- Drives a robot's elbow from a gearmotor: 1 N m rated, 1.6 N m peak, reversing, 8 hours a day indoors.
- Datum: the motor's mounting face, in mm.
- Shaft: 6 across, 17 long, with a flat 0.5 deep from 4 to its end.
- Mounting wall: 4 thick. On it stand four M2.5 cap heads on a 19 circle, up to 6.5 from the datum.
- Mating sector: module 0.8, a 112-tooth wheel, 20° pressure angle, 5 thick, from 12.5 to 17.5. Centres are 52 apart.
- The pinion must come off the shaft with a hexagon key.
- Yearly need: 4.

Centres of 52 mm and module 0.8 make 130 teeth in all, so the pinion has 18. That is just enough to hob without undercut. Its pitch diameter is 14.4 mm and its tips are 16 mm across.

At 1 N m the tooth force is 1/0.0072 = 139 N. Over a 5 mm face that is about 112 MPa at the root, and 180 at peak. C45 takes this without hardening.

The teeth need only match the sector's thickness. Behind them a hub, 12 mm across and 6 mm long, carries an M3 set screw that bears on the shaft's flat. The hub is smaller than the 12.4 mm root circle, so the hob runs out freely. It starts at 6.5 mm, level with the tops of the screw heads. The blank is turned and bored to 6 mm before hobbing.

The model, in build123d:

```python
"""Pinion. The motor's mounting face, the datum, is at z = 16; its shaft points to +z."""

import math
from build123d import *

DRIVE_L = 28
GEARMOTOR_SHAFT = (6, 17)
RUN_GAP = 0.5
ELBOW_MODULE = 0.8
PINION_TEETH = 18
SECTOR_T = 5
BACKLASH = 0.08
CRANK_AT = DRIVE_L + RUN_GAP
X = Vector(1, 0, 0)
Z = Vector(0, 0, 1)
ON = (Align.CENTER, Align.CENTER, Align.MIN)


def polar(radius, angle, z=0):
    return Vector(radius * math.cos(math.radians(angle)), radius * math.sin(math.radians(angle)), z)


def facing(point, way):
    return Location(Plane(Vector(point), z_dir=way))


def corner(point):
    return vertices().sort_by_distance(Vector(point[:2]))[0]


def turned(*points):
    """Revolves a half section of (diameter, z); a third number is that corner's chamfer."""
    with BuildSketch(Plane.XZ) as section:
        Polygon(*[(p[0] / 2, p[1]) for p in points], align=None)
        for d, z, *size in points:
            if size:
                chamfer(corner((d / 2, z)), size[0])
    revolve(section.sketch, Axis.Z)


def bore(points, along, d, depth, lead=0):
    with Locations(*[facing(p, along) for p in points]):
        Cylinder(d / 2, depth, align=ON, mode=Mode.SUBTRACT)
        if lead:
            Cone(d / 2 + lead, d / 2, lead, align=ON, mode=Mode.SUBTRACT)


def tooth_gaps(module, teeth, which, backlash):
    """Involute gaps of 20 degrees; a tooth stands on +x."""
    pitch, pressure = module * teeth / 2, math.radians(20)
    base, root, tip = pitch * math.cos(pressure), pitch - 1.25 * module, pitch + 1.2 * module
    involute = lambda r: math.tan(a := math.acos(min(base / r, 1))) - a
    half = lambda r: math.degrees((math.pi * module + backlash) / 4 / pitch + involute(r) - involute(pitch))
    low = max(base, root)
    with BuildSketch() as gap:
        with BuildLine():
            for side in (-1, 1):
                ThreePointArc(*[polar(r, side * half(r)) for r in (low, (low + tip) / 2, tip)])
                if low > root:
                    Line(polar(root, side * half(low)), polar(low, side * half(low)))
            for r in (root, tip):
                Line(polar(r, half(r)), polar(r, -half(r)))
        make_face()
    return [gap.face().rotate(Axis.Z, (k + 0.5) * 360 / teeth) for k in which]


PINION_HUB, PINION_HUB_D, PINION_FACE = CRANK_AT - 6, 12, (CRANK_AT, CRANK_AT + SECTOR_T)


def pinion_blank():
    d, tip = PINION_HUB_D, ELBOW_MODULE * (PINION_TEETH + 2)
    with BuildPart() as blank:
        turned((GEARMOTOR_SHAFT[0], PINION_HUB, 0.3), (d, PINION_HUB, 0.3), (d, PINION_FACE[0]), (tip, PINION_FACE[0]), (tip, PINION_FACE[1]), (GEARMOTOR_SHAFT[0], PINION_FACE[1]))
        bore([(d / 2, 0, PINION_HUB + 3)], -X, 3, d / 2)
    return blank.part


with BuildPart() as pinion:
    add(pinion_blank())
    extrude([Pos(Z=PINION_FACE[0]) * gap for gap in tooth_gaps(ELBOW_MODULE, PINION_TEETH, range(PINION_TEETH), BACKLASH)], amount=SECTOR_T, dir=Z, mode=Mode.SUBTRACT)

result = pinion.part
```
